Below the left side cover of a surveying instrument, a strip of the cast yoke stays bare and needs a cap that keeps rain out. Dimensions: x outward from the standing axis, y backward, z up from the tripod face. The yoke's side is at x 72.4, and is open above z 85 from y -53 to 55. Below this opening a foam strip, from z 81 to 85, lies on the edge of the deck that closes the yoke's bottom, also at x 72.4, and must be squeezed from 1.2 to 0.8 mm. In front of the opening the foam runs on up the yoke's side, between y -58.3 and -53, until it is behind the side cover, and must be squeezed alike. The side cover begins at x 73.2. There its lower edge runs from y -59, z 101.3 to y 50, z 91.3, and on down toward y 86, z 47; by x 82 the part in front of y 50 lies 0.2 mm higher. Behind that edge it offers two bosses for 2.9 mm screws, at y -32, z 106 and y 28, z 102, which end at x 78.0. Under each boss the edge has a notch 8.6 mm wide, from x 73.2 to 78.1. Surveyors measure the instrument's height to a mark on this cap, centred on y 0 at z 84.5. The yearly number is 1,500.

No screw should show outside, so two tabs reach up behind the cover's edge and are screwed to its bosses from the inside. They run from x 73.2 to 78.0, 4.8 mm thick, with the screw heads sunk in them clear of the yoke.

The cap is a PC-ABS moulding with 2.2 mm walls, 12.3 mm deep, its outer edge rounded by 3.2 mm. The seam under the cover is 0.5 to 0.6 mm wide at the rim and opens to 0.9 mm near the outer edge, as both parts are drafted. Rain in it would run into the open yoke above the lower foam, so the cap is also glued to the cover, with a bead of elastic adhesive that fills the seam and the notches round the tabs. The cap's rim stops 0.8 mm from the yoke, so its front wall presses the foam that runs up in front of the opening. A 1.2 mm rib along z 82.3 to 83.5 ends at the same level and presses the foam within its strip.

The height mark is a groove 3 mm wide and 1 mm deep at z 84.5, with a finer line below it. Both have sloping sides, so the mould forms them without an extra step.

CAD program (FreeCAD, mm):

```python
"""Lower left cap. It lies at negative x: outward is -x here, and y and z are as in the brief."""

import math

import FreeCAD as App
import Part
from FreeCAD import Vector

SEAM = 0.3
GASKET_GAP = 0.8
CLEAR = {2.9: 3.4}  # clearance holes
X = Vector(1, 0, 0)


def tan(angle):
    return math.tan(math.radians(angle))


def box_corners(u0, u1, v0, v1, radius=0):
    return [(u0, v0, radius), (u1, v0, radius), (u1, v1, radius), (u0, v1, radius)]


def outline(corners, height, inset=0):
    """A wire at x = height through convex corners (y, z, radius) that run anticlockwise, moved inward by inset."""
    points, turns = [Vector(height, u, v) for u, v, _ in corners], []
    for k, point in enumerate(points):
        come = (point - points[k - 1]).normalize()
        go = (points[(k + 1) % len(points)] - point).normalize()
        bend = come.getAngle(go)
        inward = X.cross(come + go).normalize()
        corner = point + inward * (inset / math.cos(bend / 2))
        radius = corners[k][2] and corners[k][2] - inset
        reach = radius * math.tan(bend / 2)
        crown = corner + inward * (radius / math.cos(bend / 2) - radius)
        turns.append((corner - come * reach, crown if radius else None, corner + go * reach))
    edges = []
    for (start, crown, end), following in zip(turns, turns[1:] + turns[:1]):
        if crown is not None:
            edges.append(Part.Arc(start, crown, end).toShape())
        if (following[0] - end).Length > 1e-6:
            edges.append(Part.LineSegment(end, following[0]).toShape())
    return Part.Wire(edges)


def tapered(levels):
    """Lofts straight through levels (corners, height, inset)."""
    return Part.makeLoft([outline(*level) for level in levels], True, True)


def drafted(corners, start, end, angle):
    """Extrudes an outline that narrows by angle from start to end."""
    return tapered([(corners, start, 0), (corners, end, abs(end - start) * tan(angle))])


YOKE_X = 72.4  # side faces
RIM_X = YOKE_X + GASKET_GAP  # where covers and caps begin
FRONT_Y = -58.5
WRAP_Z = (101, 288.3)
CAP_X = 85.5
CHIN_HEAD = (50, 91)
LOWER_CAP = [(FRONT_Y, 80, 6), (-10, 74, 300), (66, 70.5, 4.5), (CHIN_HEAD[0] - 0.1, CHIN_HEAD[1] - SEAM, 8.7), (FRONT_Y, WRAP_Z[0] - SEAM, 3.6)]
CAP_EDGE = 3.2


def cap_body(inset=0):
    """A corner cap as a solid: it draws in toward the front and away from the cover."""
    shifts = [(2, 1), (0, 1), (-0.8, 1), (0, 0), (2, -0.2)]
    top = [(u + du, v + dv, r) for (u, v, r), (du, dv) in zip(LOWER_CAP, shifts)]
    body = tapered([(LOWER_CAP, RIM_X - inset, inset), (top, CAP_X - inset, inset + 0.2)])
    rim_edges = [e for e in body.Edges if e.CenterOfMass.x > CAP_X - inset - 0.01]
    return body.makeFillet(CAP_EDGE - inset, rim_edges)


CAP_SCREWS = [(-32, 106), (28, 102)]
TAB_T, TAB_SEAT = 4.8, 2.8  # the screws' heads are sunk in the tabs
CAP_WALL = 2.2


def corner_cap():
    piece = cap_body().cut(cap_body(CAP_WALL))
    for y, z in CAP_SCREWS:
        root = WRAP_Z[0] - 1.4 - (y - FRONT_Y) * 0.092
        tab = [(y - 4, root, 0), (y + 4, root, 0), (y + 4, z + 4, 3.7), (y - 4, z + 4, 3.7)]
        piece = piece.fuse(drafted(tab, RIM_X, RIM_X + TAB_T, 0.6)).removeSplitter()
    for y, z in CAP_SCREWS:
        piece = piece.cut(Part.makeCone(5.9 / 2, 5.75 / 2, TAB_SEAT + 1, Vector(RIM_X - 1, y, z), X))
        piece = piece.cut(Part.makeCylinder(CLEAR[2.9] / 2, TAB_T + 1, Vector(RIM_X, y, z), X))
    ridge = drafted(box_corners(-55.3, 54.6, 82.3, 83.5), RIM_X, CAP_X - 1.8, -0.6)  # presses the gasket
    piece = piece.fuse(ridge).removeSplitter()
    for half, z, width, depth in ((10, 84.5, 3, 1), (8.5, 80.8, 1.4, 0.4)):  # the height mark
        r = width / 2
        slot = box_corners(-half - r, half + r, z - r, z + r, r)
        piece = piece.cut(drafted(slot, CAP_X + 0.1, CAP_X - depth, 8))
    return piece


part = corner_cap()

result = part.mirror(Vector(0, 0, 0), X)
Part.show(result)
```
